A stepped pivot pin crosses a fork on a robot's elbow lever. On the far side the pin is thinner than the fork's bore; this piece fills the difference, supports the pin's end and clamps the bearings.

From the fork's middle plane: the cheek stands from 34 to 70 mm and is bored 50 mm. The last bearing's inner ring ends at 22 mm. The pin's end is 39.97 mm thick, reaches 36 mm, and has an M12 thread 24 mm deep. A shaft seal for a 50 mm surface sits at 22.5 to 29.5 mm.

The pin's end passes on half the link's force, 11 kN in steady work and 27.5 kN at the peak. The M12 screw, of class 12.9, goes in from outside, and its head should not stand out. Grease inside the seal, dust and mist outside it. Make 200 a year.

The outside is one plain cylinder of 49.97 mm from 22 to 72 mm. It slides into the cheek, and its inner end serves as the seal's running surface and as the face that presses the bearing ring.

A 40 mm bore, 16 mm deep, takes 14 mm of the pin. At the peak the pressure there is 27,500 / (14 x 40) = 49 MPa, and the wall round it is only 5 mm, so I use 42CrMo4. The pin stops 2 mm short of the bore's floor; otherwise the screw would pull pin and bush together and leave the bearings loose.

The floor is 20 mm thick with a 13.5 mm hole. Outside it a 20 mm counterbore, 14 mm deep, sinks the M12 head by 2 mm. The hole's edges are broken by 0.2 mm only, enough to clear the fillet under the head, which bears only out to 17.2 mm. A 1 mm chamfer, as on the bush's other edges, would open the hole to 15.5 mm. Fully tightened to about 74 kN, the screw would then press on 44 mm² with some 1,680 MPa, where 42CrMo4 bears about 850; the seat would yield and the bearings come loose. The 0.2 mm leaves 81 mm². At 74 kN that would still be 910 MPa, so the screw must be tightened to 100 N m only: about 50 kN and 620 MPa, against some 9 kN with which the tapered bearing pushes outward at the peak. Outside and bore are turned in one chucking, so the pin's end runs true to the fork. The bush is blackened.

The part in FreeCAD (millimetres):

```python
"""Upper pin bush."""

import FreeCAD as App
import Part
from FreeCAD import Vector

LINK_BEARING, PIN_D = (40, 68, 19), 50  # 32008 X
LINK_SHIM = 6
FORK_OUT = 70


def spun(profile):
    """Revolves corners (radius, height) about z."""
    points = [Vector(r, 0, z) for r, z in profile]
    section = Part.Face(Part.makePolygon(points + points[:1]))
    return section.revolve(Vector(0, 0, 0), Vector(0, 0, 1), 360)


PIN_IN = LINK_SHIM / 2 + LINK_BEARING[2]  # the link's bearings end this far from its middle
floor_z = PIN_IN + 16
floor_top = FORK_OUT - 12
end = FORK_OUT + 2

r = (PIN_D - 0.03) / 2
seat = LINK_BEARING[0] / 2
bore = 20 / 2
lead = 1
UPPER_BUSH = spun([
    (r - lead, PIN_IN),
    (r, PIN_IN + lead),
    (r, end - lead),
    (r - lead, end),
    (bore + lead, end),
    (bore, end - lead),
    (bore, floor_z + lead),
    (bore + lead, floor_z),
    (seat, floor_z),
    (seat, PIN_IN + lead),
    (seat + lead, PIN_IN),
])

rim = 30 / 2
hole = 13.5 / 2
lead = 0.2
BUSH_FLOOR = spun([
    (rim - lead, floor_z),
    (rim, floor_z + lead),
    (rim, floor_top - lead),
    (rim - lead, floor_top),
    (hole + lead, floor_top),
    (hole, floor_top - lead),
    (hole, floor_z + lead),
    (hole + lead, floor_z),
])  # its hole's edges are broken by 0.2 only, to leave the screw's head a seat; its rim lies inside the bush's wall

result = UPPER_BUSH.fuse(BUSH_FLOOR).removeSplitter()
Part.show(result)
```
